- One ring closes each end of a servo rotor's magnet rows and gives metal to remove in balancing.
- Shaft seat: steel, 13 mm.
- Magnets: their rows lie between 19 and 25 mm diameter, and the ring should cover their ends without short-circuiting their flux.
- Axial room in front: 3 mm between the magnets' core and a shaft collar.
- The bore that the rotor passes in assembly is 26.2 mm.
- Allow for about 1 g mm of correction at each end.
- Runs at 6,000 rpm and above 100 °C.
- 3,000 a year, two to a motor.

Steel would lead flux from pole to pole across the magnets' ends, so the ring is aluminium. It is bored and turned from bar in one chucking, which keeps the rim true to the bore; an eccentric ring would itself be unbalanced.

The outside is 25 mm, level with the magnets, and leaves 0.6 mm a side in the 26.2 mm bore. The 3 mm length fills the room at the collar.

A 3 mm hole drilled 2 mm deep removes 0.038 g. At 10 mm radius that corrects 0.38 g mm, so three holes cover the allowance without breaking through.

The bore is 12.95 mm. Aluminium outgrows the steel by about 0.015 mm when 100 K warmer, which leaves most of the 0.05 mm press. The edges are broken by 0.3 mm for a clean start on the shaft.

The model, in FreeCAD:

```python
"""Balance ring."""

import FreeCAD as App
import Part
from FreeCAD import Vector

EDGE = 0.3  # broken edges
CORE_SEAT_D = 13
PRESS_FIT = 0.05
CORE_D = 19
MAGNET_T = 3
BALANCE_T = 3
ROTOR_D = CORE_D + 2 * MAGNET_T
CORE_BORE = CORE_SEAT_D - PRESS_FIT
bore = CORE_BORE
d = ROTOR_D
length = BALANCE_T
edge = EDGE

ring = Part.makeCylinder(d / 2, length)
ring = ring.cut(Part.makeCylinder(bore / 2, length + 2, Vector(0, 0, -1)))
if edge:
    ring = ring.makeChamfer(edge, [e for e in ring.Edges if isinstance(e.Curve, Part.Circle)])

result = ring
Part.show(result)
```
